A mechanical bird opens its beak with every note, and this is the half that moves. Positions are forward of the neck's axis and above the neck joint. It swings on a 1 mm cross pin at 8 forward, 9 up, in a mouth 5.6 mm wide; round the pin, two bosses 3.6 mm across stand in from the head's sides, 5.3 mm apart. A 1.2 mm wire rises along the neck's axis and, with the beak shut, touches it at a height of 3.5 mm; a lift of about 3.5 mm must open it by some 30 degrees. A steel pin 2 mm across and 5 mm long, at 0.8 behind the axis and 5.5 up, is there to shut it again. The fixed upper beak has its flat underside at 11.3 mm, leaves the face at 17 mm and ends at 29 mm. The pivot is never oiled, and visitors can see into the open mouth. We need 100 a year.

The piece joins a fine tapered tip to a lever inside the head, and at 100 a year printing it in resin avoids a mould.

Behind the pivot a flat heel lies at a height of 3.5 mm, across the wire's path. The wire's front edge pushes 7.4 mm behind the pivot, on a flat that lies 5.5 mm below it and tips as it rises, so 3.5 mm of lift gives about 31 degrees. The steel pin sits in a 2.1 mm hole in the same heel, 8.8 mm behind the pivot, where its weight pulls the beak shut without a spring.

The pivot hole is 1.2 mm on a 1 mm pin: loose, because it runs dry and so little weight has to close it. The inner part is 5 mm wide, which leaves 0.3 mm a side in the mouth and 0.15 mm a side between the bosses. Its front is a dark throat that swings down with the beak, so an open mouth does not show the works. The tip's flat top stops at 11.1 mm, 0.2 mm under the upper beak.

The part in FreeCAD (millimetres):

```python
"""Lower beak. With the dark throat that swings into the head, and a weighted heel that shuts it."""

import math
import FreeCAD as App
import Part
from FreeCAD import Vector

SEAM = 0.1  # room for solder or glue
PEG_D = 2  # pegs and steady pins
GAPE, BEAK_W, BEAK_TIP = 11.2, 5, 29
BEAK_PIVOT, BEAK_HEEL, BEAK_WEIGHT = (8, 9), 3.5, (-0.8, 5.5)
UP, DOWN = Vector(0, 0, 1), Vector(0, 0, -1)
Y = Vector(0, 1, 0)


def outline(y, *corners):
    """A closed figure at that y through corners (x, z) or (x, z, radius)."""
    points = [Vector(c[0], y, c[1]) for c in corners]
    count, legs = len(corners), []
    for k, point in enumerate(points):
        radius = corners[k][2] if len(corners[k]) > 2 else 0
        if not radius:
            legs.append([point])
            continue
        a = (points[k - 1] - point).normalize()
        b = (points[(k + 1) % count] - point).normalize()
        half = a.getAngle(b) / 2
        middle = (a + b).normalize()
        legs.append([
            point + a * (radius / math.tan(half)),
            point + middle * (radius / math.sin(half) - radius),
            point + b * (radius / math.tan(half)),
        ])
    edges = []
    for k, leg in enumerate(legs):
        if len(leg) == 3:
            edges.append(Part.Arc(*leg).toShape())
        edges.append(Part.LineSegment(leg[-1], legs[(k + 1) % count][0]).toShape())
    return Part.Face(Part.Wire(edges))


def drill(shape, diameter, at, along, depth):
    """A hole from at."""
    return shape.cut(Part.makeCylinder(diameter / 2, depth, at, along))


def spot(place, y):
    """The point at place (x, z) and that y."""
    x, z = place
    return Vector(x, y, z)


def mandible(half, height):
    """A half cone on the gape, from the face to the tip; a negative height hangs down."""
    root, sections = 17, []
    top = GAPE - 0.1
    trim = 0.001  # planed off to leave the top flat
    for x, share in [(root, 1), (root + 5, 0.75), (BEAK_TIP - 2, 0.38), (BEAK_TIP, 0.2)]:
        a, b = Vector(x, -half * share, top + trim), Vector(x, half * share, top + trim)
        curve = Part.BSplineCurve()
        curve.interpolate(
            Points=[a, (a + b) * 0.5 + UP * (height * share), b],
            InitialTangent=UP * height,
            FinalTangent=DOWN * height,
        )
        sections.append(Part.Wire([curve.toShape(), Part.LineSegment(b, a).toShape()]))
    cone = Part.makeLoft(sections, True, False, False, 8)
    return cone.cut(Part.makeBox(20, 2 * BEAK_W, 1, Vector(root - 2, -BEAK_W, top)))


piece = mandible(BEAK_W / 2 - 0.1, -2.8)
throat = outline(
    -BEAK_W / 2,
    (17.2, GAPE - 0.1), (17.2, GAPE - 3), (14.5, 7), (12.4, 4), (10, 6.5), (5, 6.5),
    (4.2, BEAK_HEEL), (-3.2, BEAK_HEEL, 1), (-3.2, 6.5, 1), (4, GAPE - 0.1),
).extrude(Y * BEAK_W)
piece = throat.fuse(piece).removeSplitter()
piece = drill(piece, 1.2, spot(BEAK_PIVOT, -BEAK_W), Y, 2 * BEAK_W)
piece = drill(piece, PEG_D + SEAM, spot(BEAK_WEIGHT, -BEAK_W), Y, 2 * BEAK_W)

result = piece
Part.show(result)
```
